A cleaning robot stands on four motor-driven discs that lean 6 degrees. This part carries one gearmotor beside the edge of a flat chassis and sets that lean.

Datum: the line on the chassis' underside where the gearbox's face plane cuts it; x outboard. From there the face plane drops 6 degrees outboard.

- Chassis: M4 screws from above at x −14 and −41, y ±12; 3 mm pins at x −14 and −41, y 0. The chassis ends at x −4. There is no access to hold a nut below.
- Gearbox, 37 mm across, standing on the face plane: six M3 on a 31 mm circle centred 32 mm down the slope, the first 30 degrees off the line of the slope, screws entering 3 mm at most. Its 12 mm boss is 25 mm down the slope.
- A clamp hub turns 8 mm below the face.
- Room: y ±23; inboard to x −58.
- Disc load, 65 mm outboard: 18 N up with 12 N sideways along y, 94 mm below, in service; 66 N up when someone leans on the robot.
- Outdoors, dew. 40 a year, one design for both sides.

A flat strip with one bend gives the 6 degrees directly, and its symmetry about y 0 lets one part serve all corners. It is laser-cut and bent once; at 40 a year a single brake set-up does the lot.

The worst section is at the chassis edge: 66 N × 70 mm = 4.6 N m. On 40 × 2 mm that is 173 MPa. 304 yields near 210, so 2 mm holds and 1.5 mm would not. In service, bending and twist together reach about 60 MPa. Stainless needs no coating against dew.

Both halves are 52 mm long, which covers the far screw row inboard and the gearbox outboard. The four 5.4 mm holes take clinch nuts, since nobody can reach a loose one. They must be the hardened kind for stainless sheet: ordinary ones do not bite into 304. One pin gets a 3.4 mm hole and the other a slot 4.4 mm long, so the row spacing need not be exact. The 12.5 mm hole clears the boss. With 2 mm sheet, an M3×5 screw enters the gearbox by its permitted 3 mm.

CAD program (OpenSCAD, mm):

```openscad
// Motor bracket. The origin lies on the bend, on the upper face; x points outboard.

$fn = 96;
eps = 0.01;

TILT = 6; // degrees, the lean of the gearbox's face
MOUNT_PCD = 31;
MOUNT_COUNT = 6;
SHAFT_OFFSET = 7;
BRACKET_W = 40;
BRACKET_HALF = 52;
BRACKET_T = 2;
BRACKET_CORNER = 14;
BEND_R = 2;
MOTOR_REACH = 32; // from the bend to the gearbox's centre
M3_CLEAR = 3.4;
BOSS_CLEAR = 12.5;
BOLT_ROWS = [14, 41]; // the rows lie inboard of the bend
BOLT_SPAN = 24;
CLINCH_D = 5.4;
DOWEL_CLEAR = 3.4;
DOWEL_SLOT = 4.4;
BRACKET_BOLTS = [for (row = BOLT_ROWS, side = [-1, 1]) [-row, side * BOLT_SPAN / 2]];

function polar(radius, angle, about = [0, 0]) = about + radius * [cos(angle), sin(angle)];

OUTPUT = [-SHAFT_OFFSET, 0];
MOUNT_HOLES = [for (k = [0 : MOUNT_COUNT - 1]) polar(MOUNT_PCD / 2, (k + 0.5) * 360 / MOUNT_COUNT)];

module side_profile() {
    outer_r = BEND_R + BRACKET_T;
    bend = [-outer_r * tan(TILT / 2), -outer_r]; // the bend's centre
    tip = polar(BRACKET_HALF, -TILT);
    steps = 4;
    polygon(concat(
        [[-BRACKET_HALF, 0], [-BRACKET_HALF, -BRACKET_T]],
        [for (i = [0 : steps]) polar(BEND_R, 90 - TILT * i / steps, bend)],
        [polar(BRACKET_T, -90 - TILT, tip), tip],
        [for (i = [steps : -1 : 0]) polar(outer_r, 90 - TILT * i / steps, bend)]
    ));
}

// cuts through the plate, whose upper face is at z = 0
module through() {
    translate([0, 0, -BRACKET_T - eps])
        linear_extrude(BRACKET_T + 2 * eps)
            children();
}

// what the two rounded corners leave off the end at +x
module corner_waste() {
    start = BRACKET_HALF - BRACKET_CORNER;
    difference() {
        translate([start, -BRACKET_W / 2 - eps])
            square([BRACKET_CORNER + eps, BRACKET_W + 2 * eps]);
        hull()
            for (side = [-1, 1])
                translate([start, side * (BRACKET_W / 2 - BRACKET_CORNER)])
                    circle(BRACKET_CORNER);
    }
}

module bracket() {
    difference() {
        rotate([90, 0, 0])
            linear_extrude(BRACKET_W, center = true)
                side_profile();

        through() {
            mirror([1, 0]) corner_waste();
            for (p = BRACKET_BOLTS)
                translate(p) circle(d = CLINCH_D);
            // a hole and a slot for the dowels
            translate([-BOLT_ROWS[0], 0]) circle(d = DOWEL_CLEAR);
            hull()
                for (end = [-1, 1])
                    translate([-BOLT_ROWS[1] + end * (DOWEL_SLOT - DOWEL_CLEAR) / 2, 0])
                        circle(d = DOWEL_CLEAR);
        }

        rotate([0, TILT, 0])
            through() {
                corner_waste();
                // the gearbox's seat
                translate([MOTOR_REACH, 0]) {
                    for (p = MOUNT_HOLES)
                        translate(p) circle(d = M3_CLEAR);
                    translate(OUTPUT) circle(d = BOSS_CLEAR);
                }
            }
    }
}

bracket();
```
